- Turns a syringe pump's drive into plunger travel. 3,000 a year.
- Datum: x = 0 at the shoulder that bears on the first thrust bearing; the nut's side is positive.
- Nut: a half nut, 1/4-20 UNC, working between x = 23 and 156.
- Drive side, all 4 mm bore: bearings and bushes from x = 0 to -16.6, then a pulley to -31.6 with two M3 set screws at -28.6, a quarter turn apart. An M4 lock nut 5 mm high closes the stack.
- Far end: a 3 mm bush from x = 158.2 to 162.2, in a hole that ends at 165.4.
- Wall behind the lock nut: nothing beyond x = -40.
- Loads: 215 N of tension while pushing; about 105 N of compression while pulling; 370 N either way at a stall. Torque to 330 N mm.
- Exposed to drips, water and ethanol; lightly greased.

The screw lies in the open beside liquids, so it is stainless. I take 303 because a long thread and two journals mean a lot of cutting.

The thread is 6.35 mm across with a 1.27 mm lead and runs 157.5 mm, past the nut's last position. Its core is 4.79 mm. In compression that buckles only near 2 kN, far above 370 N.

The drive journal is 3.97 mm across and 37.5 mm long with its M4 end. The M4 thread starts 0.8 mm inside the pulley, so the nut clamps the stack before it runs out of thread. At a stall its section carries 370 / 8.8 = 42 N/mm². A 5 mm flat meets one of the pulley's set screws; the other bears on the round journal. The far journal is 2.97 mm across and 5.5 mm long.

A slender bar bends away from the tool, so the thread is cut in stretches from the free end, on a tailstock centre, with full bar behind each cut.

The model, in build123d:

```python
"""Lead screw. The thread begins at the thrust shoulder, z = 0; the pulley sits at -z."""

import math
from build123d import *

SCREW_D, LEAD, THREAD_H, ROOT_W, FLANK = 6.35, 1.27, 0.78, 0.21, 30  # 1/4-20 UNC, greased
THREAD_L, JOURNAL_D, DRIVE_JOURNAL, END_D, END_JOURNAL = 157.5, 3.97, 37.5, 2.97, 5.5
THREAD_CHAMFER = 0.9
LOCK_THREAD, FLAT_R, FLAT_L = 6.7, 1.6, 5  # M4 for the lock nut, then the pulley's flat
STUD_D = 4
UP = (Align.CENTER, Align.CENTER, Align.MIN)


def tan(degrees):
    return math.tan(math.radians(degrees))


def turned(profile):
    """A round piece from its outline of (r, z)."""
    with BuildPart() as piece:
        with BuildSketch(Plane.XZ):
            Polygon(*profile, align=None)
        revolve(axis=Axis.Z)
    return piece.part


def thread_groove(root, crest, root_w):
    """One turn of the lead thread's groove, between two radii."""
    mouth = root_w / 2 + abs(crest - root) * tan(FLANK)
    with BuildPart() as groove:
        with BuildSketch(Plane.XZ):
            Polygon((root, -root_w / 2), (crest, -mouth), (crest, mouth), (root, root_w / 2), align=None)
        sweep(path=Edge.make_helix(LEAD, LEAD, SCREW_D / 2), is_frenet=True)
    return groove.part


DRIVE_END = [(0, -DRIVE_JOURNAL), (STUD_D / 2 - 0.5, -DRIVE_JOURNAL), (STUD_D / 2, 0.5 - DRIVE_JOURNAL), (STUD_D / 2, LOCK_THREAD - DRIVE_JOURNAL),
             (JOURNAL_D / 2, LOCK_THREAD - DRIVE_JOURNAL), (JOURNAL_D / 2, 0), (0, 0)]
FREE_END = [(0, THREAD_L), (END_D / 2, THREAD_L), (END_D / 2, THREAD_L + END_JOURNAL - 0.3), (END_D / 2 - 0.3, THREAD_L + END_JOURNAL), (0, THREAD_L + END_JOURNAL)]

with BuildPart() as screw:
    Cylinder(SCREW_D / 2, THREAD_L, rotation=(0, 0, 90), align=UP)
    chamfer(screw.edges().group_by(Axis.Z)[-1], THREAD_CHAMFER)
    with Locations(*[(0, 0, k * LEAD) for k in range(-1, int(THREAD_L / LEAD) + 2)]):
        add(thread_groove(SCREW_D / 2 - THREAD_H, SCREW_D / 2 + 0.05, ROOT_W), mode=Mode.SUBTRACT, clean=False)
    add(turned(DRIVE_END), clean=False)
    add(turned(FREE_END), clean=False)
    with Locations((FLAT_R + 1, 0, LOCK_THREAD - DRIVE_JOURNAL)):
        Box(2, JOURNAL_D, FLAT_L, align=UP, mode=Mode.SUBTRACT)  # for one of the pulley's set screws

result = screw.part
```
